This is the right cheek of a robot's monitor head, screwed to two upright rails. Datum: the rails' inner face, midway between them, at their top. F is forward, B back, D down, in mm.

- Rails: M4 screws at 90 F and 90 B, 115 D and 180 D. The head is lowered onto the bottom pair, already started.
- Cross bar: M5 at 16 B, 166 D. Back plate: M4 at 16 B, 28 D and 110 D.
- Five cables enter through a 44 x 18 grommet at 45 F, 165 D.
- From 105 F the head narrows by 19 degrees, between 2 D and 90 D. Its front edge runs through 271 F at 2 D, 283 F at 70 D and 263 F at 90 D.
- Along that slope from the bend: M4 nuts at 35 and 132, 77 D; a 40 mm loudspeaker at 90, 40 D, with M3 threads 24 either side.
- Load: half a 5 kg head, and a 75 N push.
- 300 a year.

One sheet with one bend covers both jobs: a flat plate on the rails, and a wing folded in by 19 degrees that closes the head's side up to the screen frame. The load is about 100 N over four M4 screws, so 2 mm of 5052-H32 is enough, and this alloy folds without cracking.

The two lower rail holes are open at the bottom edge. Their mouths are 12 mm wide and narrow to 4.5 mm, so the head finds its started screws as it comes down and hangs there while the upper ones go in.

In the wing, five slots of 40 x 3.5 mm, 7 mm apart, let the loudspeaker's sound out. The cable slot is cut to the grommet's 44 x 18 mm. The plate's upper rear corner is cut off at a slant.

All holes are laser cut in the flat; then the sheet is folded and powder coated.

CAD program (CadQuery, mm):

```python
"""Right head side.

The origin is on the floor, in the robot's middle; x points to the robot's left, y back and z up.
The brief's datum is at (-204, 0, 1350). The part is drawn on the left, and mirrored at the end.
"""

import math
import cadquery as cq

SIDES = (1, -1)
SHEET_T = 2
RAIL_X = 204
POST_W = 30
POST_Y = 90
FRAME_TOP = 1350
HARNESS_EXIT = (-45, 1185)
EXIT_SLOT = (44, 18)
HEAD_LOW = 1260
NOSE_Y = -283
NOSE_Z = 1280
SCREEN_LEAN = 10
WING_SWEEP = 19
HEAD_SIDE_LOW = 1153
WING_ROOT = -105
CROSS_BAR_AT = (16, 1184)
WING_SCREWS, SPEAKER_AT, SPEAKER_SCREWS = [(-31, 35), (-31, 132)], (6, 90), 48
HEAD_SLOT_MOUTH = 12
HEAD_SCREW_ZS = (1170, 1235)
BACK_SIDE_ZS = (1240, 1322)
CLEARANCE = {3: 3.4, 4: 4.5, 5: 5.5, 6: 6.6}

SHOULDER_Z = FRAME_TOP - SHEET_T
CHIN = NOSE_Z - HEAD_LOW
HEAD_SCREWS = [(s * POST_Y, z) for s in SIDES for z in HEAD_SCREW_ZS]
BACK_SCREWS = [(CROSS_BAR_AT[0], z) for z in BACK_SIDE_ZS]
SPEAKER_FEET = [(SPEAKER_AT[0], SPEAKER_AT[1] + s * SPEAKER_SCREWS / 2) for s in SIDES]

# The bend's inner radius is the sheet's thickness
BEND_X = RAIL_X - 2 * SHEET_T
SWEEP = math.radians(WING_SWEEP)
WING_Y = WING_ROOT - SHEET_T * math.sin(SWEEP)
WING_MID_Z = (HEAD_LOW + SHOULDER_Z) / 2

# Sketch planes on the inner faces: the plate's x is back and y is up; the wing's x is up and y is toward the nose
face = cq.Workplane("YZ", origin=(RAIL_X - SHEET_T, 0, 0))
wing = cq.Workplane(
    cq.Plane(
        origin=(BEND_X + SHEET_T * math.cos(SWEEP), WING_Y, WING_MID_Z),
        xDir=(0, 0, 1),
        normal=(math.cos(SWEEP), -math.sin(SWEEP), 0),
    )
)


def front_y(z):
    return NOSE_Y + (z - NOSE_Z) * math.tan(math.radians(SCREEN_LEAN))


def on_wing(y, z):
    """The wing's own coordinates of the point of its inner face at y, z."""
    return (z - WING_MID_Z, (WING_Y - y) / math.cos(SWEEP))


# The plate that is screwed to the rails, with its wing swept in toward the nose
rear = POST_Y + POST_W / 2
plate = (
    face.polyline(
        [
            (WING_ROOT, HEAD_SIDE_LOW),
            (rear, HEAD_SIDE_LOW),
            (rear, HEAD_LOW),
            (30, SHOULDER_Z),
            (WING_ROOT, SHOULDER_Z),
        ]
    )
    .close()
    .extrude(SHEET_T)
    .edges("|X and (not (<Y or <Z))")
    .fillet(10)
    .edges("|X and <Z")
    .fillet(3)
)

bend = (
    cq.Workplane("XZ", origin=(BEND_X, WING_ROOT, 0))
    .polyline(
        [
            (SHEET_T, HEAD_LOW),
            (2 * SHEET_T, HEAD_LOW),
            (2 * SHEET_T, SHOULDER_Z),
            (SHEET_T, SHOULDER_Z),
        ]
    )
    .close()
    .revolve(WING_SWEEP, (0, 1, 0), (0, 0, 0))
)

edge = [
    (WING_Y, HEAD_LOW),
    (WING_Y, SHOULDER_Z),
    (front_y(SHOULDER_Z), SHOULDER_Z),
    (NOSE_Y, NOSE_Z),
    (NOSE_Y + CHIN, HEAD_LOW),
]
flange = wing.polyline([on_wing(y, z) for y, z in edge]).close().extrude(SHEET_T)

body = (
    plate.union(bend)
    .union(flange)
    .copyWorkplane(face)
    .pushPoints([CROSS_BAR_AT])
    .circle(CLEARANCE[5] / 2)
    .cutBlind(SHEET_T)
    .copyWorkplane(face)
    .pushPoints(HEAD_SCREWS + BACK_SCREWS)
    .circle(CLEARANCE[4] / 2)
    .cutBlind(SHEET_T)
)

# The lower holes are open, so that the head drops onto its started screws, two on each side
half_slot = [
    (HEAD_SLOT_MOUTH / 2, HEAD_SIDE_LOW),
    (CLEARANCE[4] / 2, HEAD_SIDE_LOW + 8),
    (CLEARANCE[4] / 2, HEAD_SCREW_ZS[0]),
]
slot = half_slot + [(-y, z) for y, z in reversed(half_slot)]
for post_y in (-POST_Y, POST_Y):
    body = body.cut(
        face.polyline([(post_y + y, z) for y, z in slot]).close().extrude(SHEET_T)
    )

body = (
    body.copyWorkplane(wing)
    .pushPoints(WING_SCREWS)
    .circle(CLEARANCE[4] / 2)
    .cutBlind(SHEET_T)
    .copyWorkplane(wing)
    .pushPoints([(SPEAKER_AT[0], SPEAKER_AT[1] + 7 * k) for k in range(-2, 3)])
    .slot2D(40, 3.5)
    .cutBlind(SHEET_T)
    .copyWorkplane(wing)
    .pushPoints(SPEAKER_FEET)
    .circle(CLEARANCE[3] / 2)
    .cutBlind(SHEET_T)
    .copyWorkplane(face)
    .pushPoints([HARNESS_EXIT])
    .slot2D(*EXIT_SLOT)
    .cutBlind(SHEET_T)
)

result = body.mirror("YZ")
```
